- Links two motors of a drone's camera stabiliser: it hangs from the yaw motor and carries the roll motor behind the camera.
- Datum: the camera's centre; y forward, z up.
- Yaw motor: 28 mm across, its face at z = 46 looking down, axis at y = -9. Three M2 holes, 3.2 mm deep, on a 16 mm circle, one of them straight ahead.
- Roll motor: 28 mm across, its rear face at y = -66.5, axis on the datum. Three M2 holes, 3.2 mm deep, on a 16 mm circle, one of them straight down.
- Thin leads come down the yaw motor's 6 mm hollow shaft, and enter the roll motor's from behind. They should be out of sight.
- Behind the roll motor a cap closes the leads' space: rim 32.6 mm across at y = -74.5, spigot 29.3 mm across and 2 mm long.
- Stay below z = 50, and above z = 36 ahead of y = -40. A fixed shroud, 34 mm inside, hangs round the yaw motor to z = 44, open at the rear.
- Carries about 160 g, 16 N in a 10 g landing; turns ±30°. Flex spoils the picture.
- 100,000 a year.

Flex matters more than strength here, so the arm is moulded in 30% glass-filled nylon and shaped as a channel about 17 mm wide. Its 2 mm walls give depth for little weight. The open side faces the camera, and the leads lie in it out of sight. But that side is on the inside of the bend: with nothing under them, slack leads would hang out there, and taut ones would cross it about 8 mm below the walls. So three moulded hooks hold them in the channel, one just ahead of the bend and two behind it. Each leaves a 3 mm gap to lay the leads in, at the left and the right wall by turns. The mould forms the hooks through slots in the roof, 2 to 4 mm wide. A glimpse of the leads shows there, and each slot leaves 10 mm of the arm's width whole.

Both motor seats are 2.5 mm thick. An M2 x 5 screw then has 2.5 mm of thread in the motor. Each seat has a 7 mm hole in the middle, which lets the leads and their plugs through to the hollow shafts.

From the yaw seat the arm runs back above the camera, then slopes down behind it. It ends in a cup 33 mm across and 8 mm deep behind the roll motor. With the seat taken off, 5.5 mm is left for the leads to turn into the shaft. The cup's bore has a 0.5 mm chamfer at the rim to start the cap.

The mould needs two slides: one for the cup and the two slots behind the bend, one for the roll seat and the channel above it.

CAD program (CadQuery, mm):

```python
"""Yaw arm."""

import math
import cadquery as cq

DRAFT = 2
GIMBAL_Y = 122
BALL_Y = 131
BALL_Z = 57
GM_D, GM_LONG, GM_PCD, GM_BORE = 28, 15, 16, 6  # gimbal motors, whose bores pass the plugs of the leads
YAW_TOP = 118
ROLL_REAR = 64.5
ARM_T, ARM_W = 2.5, 17
FAR = 400


def tan(degrees):
    return math.tan(math.radians(degrees))


def prism(corners):
    """The outline through corners (y, z, blend), drawn out along x. A blend is an arc that starts so far from its corner."""
    wire = cq.Workplane("YZ", origin=(-ARM_W, 0, 0)).moveTo(*corners[0][:2])
    for before, corner, after in zip(corners, corners[1:], corners[2:] + corners[:1]):
        p = cq.Vector(*corner[:2])
        if len(corner) == 2:
            wire = wire.lineTo(p.x, p.y)
            continue
        sides = [cq.Vector(*c[:2]) - p for c in (before, after)]
        back = min(corner[2], *(0.46 * side.Length for side in sides))
        a, b = (p + side.normalized() * back for side in sides)
        wire = wire.lineTo(a.x, a.y).tangentArcPoint((b.x, b.y), relative=False)
    return wire.close().extrude(2 * ARM_W)


def bar(plane, at, width, height, length, draft):
    """A block drawn from the plane at a point; with draft it narrows on the way."""
    less = 2 * abs(length) * tan(draft)
    return (
        cq.Workplane(plane, origin=at)
        .rect(width, height)
        .workplane(offset=length)
        .rect(width - less, height - less)
        .loft(ruled=True)
    )


def peg(at, d, length, draft, way):
    """A round peg or hole, d across at its start; with draft it narrows toward its end."""
    return cq.Solid.makeCone(d / 2, d / 2 - length * tan(draft), length, cq.Vector(*at), cq.Vector(*way))


GM_CLEAR = 2.3
YAW_AT, YAW_FACE, ROLL_BACK = GIMBAL_Y - BALL_Y, YAW_TOP - GM_LONG - BALL_Z, ROLL_REAR - BALL_Y
CUP_R, CUP_DEEP, CUP_LEAD_IN = 16.5, 8, 0.5


def yaw_arm_side(wall=0):
    """y, z of the arm that sweeps from the yaw motor back and down to the roll motor; with a wall, the channel in it."""
    rear = ROLL_BACK - CUP_DEEP + 1
    if wall:
        return [(YAW_AT - 8, YAW_FACE - ARM_T * wall / 2), (-37, YAW_FACE - ARM_T * wall / 2, 5), (rear + wall, 22.8 - wall * 0.5, 5), (rear + wall, 10.2 + wall), (YAW_AT - 8, 9.2 + wall)]
    return [(YAW_AT - 8, YAW_FACE), (-38, YAW_FACE, 6), (rear, 23, 6), (rear - 0.4, 11), (ROLL_BACK, 11), (ROLL_BACK, 19), (-37, YAW_FACE - 7, 3), (YAW_AT - 8, YAW_FACE - 6)]


def yaw_arm_body(wall=0):
    """The arm between its two flanks, which have draft upward and rearward; with a wall, the channel in it."""
    out = cq.Vector(1, -tan(0.6), tan(1)).normalized()
    flank = cq.Plane(origin=cq.Vector(ARM_W / 2, -50, 25) - out * wall, normal=out)
    beyond = cq.Workplane(flank).rect(FAR, FAR).extrude(FAR)
    return prism(yaw_arm_side(wall)).cut(beyond).cut(beyond.mirror("YZ"))


HOOK_T, HOOK_X, SLOT_X = 1.5, (-7.4, 3.2), (-2.4, 3.3)  # the hooks start in one wall and end short of the other


def lead_hooks():
    """The hooks that hold the leads in the channel, and the slots in its roof through which the mould forms them."""
    y = -34.5
    hook_x, slot_x = sum(HOOK_X) / 2, sum(SLOT_X) / 2
    hook_w, slot_w = HOOK_X[1] - HOOK_X[0], SLOT_X[1] - SLOT_X[0]
    hooks = [bar("XY", (hook_x, y, YAW_FACE - 1.5), hook_w, HOOK_T, 38.6 - (YAW_FACE - 1.5), 0.5)]
    slots = [bar("XY", (slot_x, y, 39.8), slot_w, HOOK_T, 50 - 39.8, -DRAFT)]
    for side, root, rear, z in ((-1, -59, -50.1, 31), (1, -71, -63.5, 22.5)):  # behind the bend they are drawn along y
        hooks.append(bar("XZ", (side * hook_x, root, z), hook_w, HOOK_T, root - (rear + 1.4), 0.5))
        slots.append(bar("XZ", (side * slot_x, rear, z), slot_w, HOOK_T, rear + 80, -DRAFT))
    return hooks, slots


def motor_holes(plane, at, first):
    """The holes for a motor's screws and for its bore."""
    return (
        cq.Workplane(plane, origin=at)
        .circle((GM_BORE + 1) / 2)
        .polarArray(GM_PCD / 2, first, 360, 3)
        .circle(GM_CLEAR / 2)
        .extrude(5)
    )


arm = (
    yaw_arm_body()
    .union(cq.Workplane(obj=peg((0, YAW_AT, YAW_FACE - 6), GM_D + 1.5, 6, DRAFT, (0, 0, 1))))
    .union(cq.Workplane("XZ", origin=(0, ROLL_BACK, 0)).circle(CUP_R).extrude(CUP_DEEP))
    .cut(yaw_arm_body(2))
    .cut(peg((0, YAW_AT, YAW_FACE - 7), GM_D - 2.5, 7 - ARM_T, DRAFT, (0, 0, 1)))
    .cut(peg((0, ROLL_BACK - CUP_DEEP - 1, 0), 2 * CUP_R - 3.6, CUP_DEEP + 1 - ARM_T, 1, (0, 1, 0)))
    .cut(peg((0, ROLL_BACK - CUP_DEEP - 0.1, 0), 2 * (CUP_R - 1.8 + CUP_LEAD_IN + 0.1), 1.1, 45, (0, 1, 0)))
)

hooks, slots = lead_hooks()
for hook in hooks:
    arm = arm.union(hook)

holes = [motor_holes("XY", (0, YAW_AT, YAW_FACE - 4), 90), motor_holes("XZ", (0, ROLL_BACK + 1, 0), 30)]
for hole in holes + slots:
    arm = arm.cut(hole)

result = arm
```
